This piece holds the first segment of the middle finger in a hand exoskeleton and swings it 68 degrees about the knuckle. From the knuckle's centre, X along the bone, Y to the little finger and Z outward, it hangs on two 7 by 3 mm ball bearings at 28 mm radius, 127 and 108 degrees up from X. They run in a track, 4 mm thick and 10.5 mm wide, whose plane leans 10 degrees toward the thumb, about the line to X 27, Z 12. The sleeve that carries the track comes up to 22.9 mm radius. The finger's radius falls from 9.8 to 9 mm. The next joint is at X 47: a 4.5 mm pin along Y with a 6 mm head, in a link whose inner face is at Y 11.65, bending 87 degrees, until the link's 5.6 mm high pad meets a stop. Two 0.6 mm closing cords pass 60 degrees either side of the palm line; a 0.4 mm opening cord runs over the back. Two elastic tapes, 4 mm wide, button on. The finger slides in from the knuckle end. One finger may take 32 N. Yearly need: 40.

The shell needn't close round the finger to hold it, so it is a clip: a crown over the back, 1.3 mm thick and 2.2 mm under the tape, and a hook that reaches round under the finger from the little-finger side. The far cord guide sits near the hook's free end and tries to open it, so the hook is 3.5 mm thick at its root, and thins to about 1.5 mm at that guide.

Two cheeks, 1.3 mm each with a 4.5 mm gap, straddle the track with 0.25 mm to spare a side. They lean 10 degrees to match it and flare into the crown. Their holes are 3.1 mm, for spacers that let the screws clamp the bearings' inner rings and not the resin.

At the next joint a 2.7 mm lug takes the pin, with its head sunk on the finger's side, and a shoulder on the lug stops the fist. The lug's inner face stands at Y 8.7 in a room of 9.3 mm radius, and a square back edge at X 39 would be a 0.6 mm step against the finger as it slides in. So that edge is ramped off, 0.6 mm deep over 4 mm of length, and the ramp ends 0.85 mm short of the recess for the pin's head. The crown reaches 8 mm past the joint as a hood, which keeps cord and tape off the bent finger.

I print it in tough resin with clip and cord guides upright, so that the 1 mm opening bore drains.

The part in CadQuery (millimetres):

```python
"""Middle arch."""

import math
import cadquery as cq

LEAN = -10
LENGTH = 47
R0, R1 = 9.8, 9
GUIDE_ANGLE = 60
FIST = 87  # degrees that the middle joint turns from the straight stop to the fist's
WALL = 1.3
HOOK_ROUND = 2
CLIP_X = 14
CORD_BORE = 1.2
HOOK_T = 3.5
BED_RISE, CROWN_W = 2.2, 5.6  # the shells swell smoothly to the band's flat bed
OPENING_BORE = 1
CORD_RISE = 1.1
HOOD = 8  # the shell reaches past the middle joint, and keeps cord and band off the bent finger
ARCH_R, ARCH_IN, ARCH_W, ARCH_GAP, BED_R, ARCH_CREST, ARCH_SLOPE = 35.5, 23.2, 7.1, 4.5, 34.5, 46, 58
ARCH_FOOT = (27, 0, 12)  # the arch leans about the line from the knuckle to this point
ARCH_BLEND = [(-1.8, 19, 35, 6.2), (1.8, 20.8, 33.5, 4.6), (6.5, 22, 31, 3.3)]  # the cheeks flare into the clip: height over the finger, start, end and half width
TRACK_R = 28
TRACK_PINS = (127, 108)
SPACER_D = 3
ARC_W = 10.5
ARC_LOW = 13.2
LUG_T = 2.7
LUG_R = 3.9
LUG_RAMP_L, LUG_RAMP_H = 4, 0.6  # the lug stands so far into the finger's room, and a ramp leads the finger onto it
PIN_D = 4.5
PIN_HEAD_D = 6
PIN_HEAD_T = 0.5
LINK_SEAT = 2.8  # half the height of the pad that joins the side link to its clip
BAND_T = 1
BAND_END = 3
BAND_STUD_D = 1.6
BAND_STUD_X = 37
KNUCKLE_BAND_T = 0.3
STUD_HEAD_T = 0.8
TRACK_START = 40  # the knuckle's stop in the fist

CLIP_END = LENGTH + HOOD
GUIDE_START, GUIDE_END = LENGTH - 20, LENGTH - 12.5
LUG_Y = R1 - 0.3 + LUG_T  # the outer face of the lug that the side link is pinned to


def polar(r, angle):
    return (r * math.cos(math.radians(angle)), r * math.sin(math.radians(angle)))


def path(sketch, points):
    """Lines and tangent arcs from the sketch's current point, points[0], through points (x, y) or (x, y, radius)."""
    spots = [cq.Vector(*p[:2]) for p in points]
    last = spots[0]
    for k in range(1, len(points)):
        start = middle = end = spots[k]
        rounded = len(points[k]) == 3
        if rounded:
            r = points[k][2]
            a, b = (spots[k] - spots[k - 1]).normalized(), (spots[k + 1] - spots[k]).normalized()
            half = a.getAngle(b) / 2
            run = r * math.tan(half)
            start, end = spots[k] - a * run, spots[k] + b * run
            middle = spots[k] + (b - a).normalized() * (r * (1 / math.cos(half) - 1))
        if (start - last).Length > 1e-6:
            sketch = sketch.lineTo(start.x, start.y)
        if rounded:
            sketch = sketch.threePointArc(middle, end)
        last = end
    return sketch


def outline(sketch, points):
    return path(sketch.moveTo(*points[0]), [*points, points[0]]).close()


def sector(sketch, r0, r1, a0, a1):
    half = (a0 + a1) / 2
    return (
        sketch.moveTo(*polar(r1, a0))
        .threePointArc(polar(r1, half), polar(r1, a1))
        .lineTo(*polar(r0, a1))
        .threePointArc(polar(r0, half), polar(r0, a0))
        .close()
    )


def bent_oval(sketch, r, width, a0, a1):
    """An oval along an arc; its round ends have their centres at a0 and a1."""
    w, half = width / 2, (a0 + a1) / 2

    def tip(angle, s):
        return cq.Vector(*polar(r, angle)) + cq.Vector(*polar(w, angle + s * 90))

    return (
        sketch.moveTo(*polar(r + w, a0))
        .threePointArc(polar(r + w, half), polar(r + w, a1))
        .threePointArc(tip(a1, 1), polar(r - w, a1))
        .threePointArc(polar(r - w, half), polar(r - w, a0))
        .threePointArc(tip(a0, -1), polar(r + w, a0))
        .close()
    )


def side_view(y):
    """A side view (x, z) at y; it extrudes towards -y."""
    return cq.Workplane("XZ", origin=(0, y, 0))


def section(x):
    """A section (y, z) at x; it extrudes towards +x."""
    return cq.Workplane("YZ", origin=(x, 0, 0))


def cord_way(d, a, b, bell):
    """A bore for a cord from a to b, with its mouths rounded."""
    a, b, r = cq.Vector(*a), cq.Vector(*b), d / 2
    start, end = -0.1, (b - a).Length + 0.1
    sketch = cq.Workplane(cq.Plane(origin=a, xDir=b - a, normal=(0, -1, 0)))
    points = [(start, 0), (start, r + bell), (start, r, bell), (end, r, bell), (end, r + bell), (end, 0)]
    return outline(sketch, points).revolve(360, (0, 0, 0), (1, 0, 0))


def band_stud(at, thickness):
    """A button for a band, on Z."""
    r, head, neck = BAND_STUD_D / 2, (BAND_STUD_D + 1) / 2, thickness + 0.1
    button = (
        cq.Workplane("XZ")
        .polyline([(0, -0.3), (r, -0.3), (r, neck), (head, neck), (head, neck + 0.3), (r, neck + STUD_HEAD_T), (0, neck + STUD_HEAD_T)])
        .close()
        .revolve(360, (0, 0, 0), (0, 1, 0))
    )
    return button.val().moved(at)


def clip_mouth(angle, top, x0, x1):
    """The opening on the thumb side, from just past the cord guide up to top."""
    return section(x0).polyline([(0, 0), polar(20, -98 - angle), (-20, top), (0, top)]).close().extrude(x1 - x0)


def bed(r):
    """Height of the band's bed over a shell of that inner radius."""
    return r + BED_RISE


def tapered(x):
    """Inner radius of the shell at x."""
    return R0 + (R1 - R0) * (x - CLIP_X) / (CLIP_END - CLIP_X)


def shell_section(x):
    """Round, with two tangents up to the band's bed."""
    outer, corner = tapered(x) + WALL, cq.Vector(CROWN_W / 2, bed(tapered(x)))
    y, z = polar(outer, math.degrees(math.atan2(corner.y, corner.x) - math.acos(outer / corner.Length)))
    crown = path(section(x).moveTo(y, z), [(y, z), (corner.x, corner.y, 2), (-corner.x, corner.y, 2), (-y, z)])
    return crown.threePointArc((0, -outer), (y, z)).close().val()


def cord_spot(r, angle):
    return polar(r + WALL + 0.3, angle - 90)


def arch_bed():
    """The knuckle band's way over the arch: heel, crest, the turn into the front slope, and the foot on the shell."""
    heel = 129
    x, z = polar(BED_R / math.cos(math.radians(4)), ARCH_CREST - 4)
    fall, taper = math.tan(math.radians(ARCH_SLOPE)), (R0 - R1) / (CLIP_END - CLIP_X)
    run = (z - bed(R0) + taper * (x - CLIP_X)) / (fall - taper)
    return [
        polar(BED_R, heel),
        (*polar(BED_R / math.cos(math.radians(heel - ARCH_CREST) / 2), (heel + ARCH_CREST) / 2), BED_R),
        (x, z, 12),
        (x + run, z - run * fall),
    ]


def arch_cheeks():
    """Two cheeks that straddle the knuckle track, and their flared foot."""
    way_over = arch_bed()
    foot, sole = way_over[-1]

    blend = []
    for share, (z, x0, x1, w) in zip((1, 0.5, 0), ARCH_BLEND):
        plan = outline(
            cq.Workplane("XY", origin=(0, 0, R0 + z)),
            [(x0, 2 - w), (x0, -w, 2), (x1, -w, 2), (x1, w, 2), (x0, w, 2)],
        )
        blend.append(plan.val().moved(cq.Location((0, 0, 0), ARCH_FOOT, share * LEAN)))
    part = cq.Workplane(obj=cq.Solid.makeLoft(blend))

    cheek = (
        side_view(ARCH_W / 2)
        .moveTo(*polar(ARCH_R, ARCH_CREST))
        .threePointArc(polar(ARCH_R, 100), polar(ARCH_R, 134))
        .threePointArc(polar(ARCH_R - 1.5, 137), polar(ARCH_R - 4.5, 138))
    )
    cheek = path(cheek, [polar(ARCH_R - 4.5, 138), (-20, 19.2, 3), polar(ARCH_IN, 124)])
    cheek = cheek.threePointArc(polar(ARCH_IN, 80), polar(ARCH_IN, 40))
    cheek = path(cheek, [
        polar(ARCH_IN, 40), (20.5, R0 + 2.4), (20.5, R0 + 0.4), (foot + 3.4, R0 + 0.4),
        (*polar(ARCH_R + 0.15, ARCH_CREST - 5), 12), polar(ARCH_R, ARCH_CREST),
    ])
    part = part.union(cheek.close().extrude(ARCH_W))

    over = [*way_over, (45, sole - 0.5), (45, 50), (-40, 50), (-40, way_over[0][1])]
    part = part.cut(outline(side_view(ARCH_GAP / 2), over).extrude(ARCH_GAP))
    above = cq.Workplane("XY", origin=(0, 0, ARC_LOW - 0.2)).box(80, 10, 30, centered=(True, True, False))
    track = bent_oval(side_view(ARCH_GAP / 2), TRACK_R, ARC_W + 0.6, TRACK_START, 150).extrude(ARCH_GAP)
    part = part.cut(track.intersect(above))
    part = part.cut(sector(side_view(ARCH_GAP / 2), ARCH_IN, ARCH_R + 1, 129, 150).extrude(ARCH_GAP))

    x, z, _ = way_over[2]
    slope_stud = cq.Location((x, 0, z), (0, 1, 0), ARCH_SLOPE) * cq.Location((5.5, 0, 0))
    part = part.union(band_stud(slope_stud, KNUCKLE_BAND_T))
    for pin_angle in TRACK_PINS:
        part = part.cut(side_view(5).moveTo(*polar(TRACK_R, pin_angle)).circle((SPACER_D + 0.1) / 2).extrude(10))
    return part


def arch():
    """The arch on the open clip of the first finger segment."""
    r = (R0 + R1) / 2
    shoulder = max(-5.5, cord_spot(r, GUIDE_ANGLE)[1] + CORD_BORE / 2 + HOOK_ROUND)  # clear of the cord guide's mouth
    part = cq.Workplane(obj=cq.Solid.makeLoft([shell_section(CLIP_X), shell_section(CLIP_END)], True))

    # the shell's thick part, from the little-finger side round under the finger: it carries the cord guides
    hook_l = LENGTH - 8 - GUIDE_START
    hook = (
        section(GUIDE_START)
        .moveTo(*polar((HOOK_T - WALL) / 2 + 0.2, -25))
        .circle(r + (WALL + HOOK_T) / 2 - 0.1)
        .extrude(hook_l)
        .intersect(sector(section(GUIDE_START), r - 1, r + 4, -175, 62).extrude(hook_l))
    )
    part = part.union(hook)

    side = [
        (CLIP_X, 15), (CLIP_X, 4.5, 1), (GUIDE_START, 3.5, 1.5), (GUIDE_START, -15), (GUIDE_END, -15),
        (GUIDE_END, shoulder, HOOK_ROUND), (LENGTH - 9, -3.6, 2), (LENGTH - 3, -3.6), (LENGTH - 3, 4.8),
        (CLIP_END, 5.4, 1), (CLIP_END, 15),
    ]
    part = part.intersect(outline(side_view(15), side).extrude(30))
    part = part.cut(clip_mouth(GUIDE_ANGLE, 4.5, 0, GUIDE_END))
    part = part.cut(clip_mouth(0, 4.5, GUIDE_END, LENGTH))

    # the web from lug to crown
    web = [(LUG_Y - LUG_T, 0), (LUG_Y, 0), (LUG_Y, LUG_R + 1.5, 2), polar(R1 + WALL - 0.1, 60), polar(R1 - 1, 60)]
    part = part.union(outline(section(LENGTH - 8), web).extrude(8))
    part = part.union(arch_cheeks().val().moved(cq.Location((0, 0, 0), ARCH_FOOT, -LEAN)))

    # the band's end lies flat on the bed, round its stud
    stud_z = bed(tapered(BAND_STUD_X))
    slope = math.degrees(math.atan2(stud_z - bed(R1), CLIP_END - BAND_STUD_X))
    stud_at = cq.Location((BAND_STUD_X, 0, stud_z), (0, 1, 0), slope)
    part = part.cut(cq.Workplane(cq.Plane(stud_at)).moveTo(-0.1, 0).rect(2 * BAND_END + 0.2, ARCH_GAP - 0.2).extrude(3))
    part = part.cut(cord_way(OPENING_BORE, (CLIP_X, 0, R0 + CORD_RISE), (CLIP_END, 0, R1 + CORD_RISE), 0.4))

    # cord guides
    for s in (-1, 1):
        y, z = cord_spot(r, s * GUIDE_ANGLE)
        part = part.union(section(GUIDE_START).moveTo(y, z).circle(1.7).extrude(GUIDE_END - GUIDE_START))
        part = part.cut(cord_way(CORD_BORE, (GUIDE_START, y, z), (GUIDE_END, y, z), 0.5))

    # the finger's room
    end = CLIP_END + 1
    room = (
        cq.Workplane("XY")
        .polyline([(0, 0), (end, 0), (end, tapered(end)), (0, tapered(0))])
        .close()
        .revolve(360, (0, 0, 0), (1, 0, 0))
    )
    part = part.cut(room)

    lug = [(LENGTH - 8, -LUG_R), (LENGTH + LUG_R, -LUG_R, LUG_R), (LENGTH + LUG_R, LUG_R, LUG_R), (LENGTH - 8, LUG_R)]
    part = part.union(outline(side_view(LUG_Y), lug).extrude(LUG_T))

    # a shoulder on the lug, behind the side link, which the link's pad meets in the fist
    fist_stop = outline(
        cq.Workplane("XZ", origin=(LENGTH, LUG_Y, 0)).transformed(rotate=(0, 0, -FIST)),
        [(0, -LINK_SEAT), (LUG_R + 1.3, -LINK_SEAT), (LUG_R + 1.3, -LINK_SEAT - 1.5, 3), polar(8.8, FIST - 154)],
    ).extrude(LUG_T)
    part = part.union(fist_stop)

    # the ramp on the back edge of lug and shoulder: a cone that leaves the lug's inner face at half its length, and stays inside the finger's room
    ramp = cq.Solid.makeCone(
        LUG_Y - LUG_T + LUG_RAMP_H, LUG_Y - LUG_T - LUG_RAMP_H, 2 * LUG_RAMP_L,
        cq.Vector(LENGTH - 8, 0, 0), cq.Vector(1, 0, 0),
    )
    part = part.cut(ramp)

    # pin seat
    part = part.cut(side_view(0).moveTo(LENGTH, 0).circle((PIN_D + 0.2) / 2).extrude(-(LUG_Y + 1)))
    part = part.cut(side_view(0).moveTo(LENGTH, 0).circle((PIN_HEAD_D + 0.3) / 2).extrude(-(LUG_Y - LUG_T + PIN_HEAD_T + 0.1)))
    return part.union(band_stud(stud_at, BAND_T))


result = arch()
```
